The crank swings a lever by means of two rollers. Its datum is the shaft axis and the face toward the rollers (x=0); angles start at the shaft's key and run anticlockwise, seen from the shaft's collar.

- Shaft 9.98 mm with a 3 × 3 key, 8 long, centred at x=4.85 and standing 1.2 out. A 12.5 mm shaft collar stops the crank at x=9.7.
- Two roller pins at radius 15, at 59 and 142 degrees: 3.98 mm shank, 5.96 mm shoulder with 0.1 mm edge drawn against x=0, M3 nut 7.6 across behind.
- One 3 mm hardened pin, m6, at radius 14.5 and 175 degrees drives a neighbouring cam at x<0.
- Peak torque 5.2 N m; up to 735 N on one roller in a jam, 4.1 mm in front of x=0.
- Yearly need: 200.

All three pin holes must be true to the bore, so they are milled in one set-up from stainless 420. The steel is used as sold, which lets the keyway be broached and the holes stay where they were cut. Only the rollers' ends turn against it.

A 4.2 mm plate carries the pins. The hub, 16 mm across, continues to 9.7 mm, so it reaches the shaft's collar and covers the whole key. At peak torque the key sees 5,200/5 = 1,040 N.

Each roller pin is drawn tight by its narrow shoulder. The hole's edge is broken by only 0.1 mm, which leaves a seating ring from 4.2 to 5.8 mm. A normal chamfer would remove much of it from this unhardened face.

The cam's drive pin is pressed into a hole reamed 0.01 mm under size, in a lobe of 3.5 mm radius. Between the rollers the outline is hollowed.

CAD program (CadQuery, mm):

```python
"""Roller crank. The brief's x is Z here, from the same face; the key lies toward +X."""

import math
import cadquery as cq


def polar(radius, angle, centre=(0, 0)):
    return centre[0] + radius * math.cos(math.radians(angle)), centre[1] + radius * math.sin(math.radians(angle))


def direction(a, b):
    return math.degrees(math.atan2(b[1] - a[1], b[0] - a[0]))


EDGE = 0.3
SEAT_EDGE = 0.1
DOWEL_D = 3
PIN_PRESS = 0.01
DOWEL_HOLE = DOWEL_D - PIN_PRESS
SEAT_D = 10
KEY_B = 3
KEY_RISE = 1.4
CRANK_T = 4.2
CRANK_L = 9.7
CRANK_R, ROLLER_ANGLES = 15, (59, 142)
ROLLERS = [polar(CRANK_R, angle) for angle in ROLLER_ANGLES]
CRANK_HUB_R, CRANK_CHEEK, CRANK_CHEEK_R = 8, polar(14.5, 175), 3.5
SCOOP_CENTRE, SCOOP_R = polar(37, sum(ROLLER_ANGLES) / 2), 23.5
ROLLER_D = 8
PIN_SHANK_D = 4
LOCK_PIN = CRANK_CHEEK


def wrap(*circles):
    """The outline of a band laid anticlockwise round circles (x, y, radius); a negative radius is a hollow."""
    runs = []
    for a, b in zip(circles, circles[1:] + circles[:1]):
        lean = (a[2] - b[2]) / math.dist(a[:2], b[:2])
        heading = direction(a, b) + math.degrees(math.asin(lean))
        runs.append((polar(a[2], heading - 90, a), polar(b[2], heading - 90, b)))
    outline = cq.Workplane("XY").moveTo(*runs[0][0])
    for (_, end), (onward, _) in zip(runs, runs[1:] + runs[:1]):
        outline = outline.lineTo(*end).tangentArcPoint(onward, relative=False)
    return outline.close()


def hub_keyway():
    return cq.Workplane("XY").box(SEAT_D / 2 + KEY_RISE, KEY_B, CRANK_L, centered=(False, True, False))


def seat(body, plane, points, d, edge=EDGE):
    """The shaft's or a pin's holes with their lead-in."""
    return body.copyWorkplane(cq.Workplane(plane)).pushPoints(points).cskHole(d, d + 2 * edge, 90)


# the underside looks along -Z, so its y runs the other way
UNDERSIDE = cq.Plane(origin=(0, 0, 0), xDir=(1, 0, 0), normal=(0, 0, -1))
HUB_END = cq.Plane(origin=(0, 0, CRANK_L), xDir=(1, 0, 0), normal=(0, 0, 1))

crank = wrap(
    (0, 0, CRANK_HUB_R),
    (*ROLLERS[0], ROLLER_D / 2),
    (*SCOOP_CENTRE, -SCOOP_R),
    (*ROLLERS[1], ROLLER_D / 2),
    (*CRANK_CHEEK, CRANK_CHEEK_R),
).extrude(CRANK_T)
crank = crank.union(cq.Workplane("XY").circle(CRANK_HUB_R).extrude(CRANK_L))
crank = seat(crank, UNDERSIDE, [(0, 0)], SEAT_D)
crank = seat(crank, HUB_END, [(0, 0)], SEAT_D)
crank = seat(crank, UNDERSIDE, [(x, -y) for x, y in ROLLERS], PIN_SHANK_D, SEAT_EDGE)
crank = seat(crank, UNDERSIDE, [(LOCK_PIN[0], -LOCK_PIN[1])], DOWEL_HOLE)
crank = crank.cut(hub_keyway())

result = crank
```
